The blower of a robot vacuum blows out through a grille in the side wall. Between the two is a gap, and air that escapes there would stir up dust inside the body.

Seen along the air flow, from the centre of the blower's flange:

- The flange is flat, 41.1 x 24.
- Its mouth is 22.8 x 15, set 5.63 to one side, so that one edge lies 17.03 from the centre.
- Opposite stands the grille's rim: 38.5 x 21.4 inside, 41.7 x 24.6 outside.
- The gap is 2.8, and moulding tolerances change it by a few tenths.
- The blower hums and stands on rubber; the seal must not pass that on to the wall.
- The blower is lowered into place sideways to the flow, with the seal already on it.

Pressure stays below 2,700 Pa. One is needed in each of 50,000 robots a year.

A soft foam frame closes the gap and passes on little of the blower's hum. It is 4 mm thick and squeezed to 2.8, or by 30%. If the gap grows by 0.3 it is still squeezed by more than a fifth.

The outside is 41.1 x 24, the same as the flange, so the flange's edge shows where to stick it. The opening is 34.1 x 17. That clears the mouth, whose nearest edge it just meets, and lets the air spread toward the whole grille.

This leaves a frame 3.5 wide all round. The grille's rim presses on its outer 1.3 mm, and the rest gives the glue enough width on the blower.

It is a flat shape with no steps, so a steel-rule die cuts it from sheet in one stroke, and the tool costs little. Being glued on, it stays in place while the blower slides down past the rim.

CAD program (CadQuery, mm):

```python
"""Exhaust foam. A frame that seals the blower's flange to the grille. The flange's centre lies at x = -5.95, y = 33, and its face on z = 0"""

import cadquery as cq

VENT_FROM = -24.5
EXHAUST = (VENT_FROM, 12.6, 23, 43)


def exhaust_block(by, height):
    u0, u1, z0, z1 = EXHAUST
    return (
        cq.Workplane("XY", origin=((u0 + u1) / 2, (z0 + z1) / 2, 0))
        .rect(u1 - u0 + 2 * by, z1 - z0 + 2 * by)
        .extrude(height)
        .edges("|Z")
        .fillet(2)
    )


EXHAUST_FOAM_T = 4

result = exhaust_block(2, EXHAUST_FOAM_T).cut(exhaust_block(-1.5, EXHAUST_FOAM_T))
```
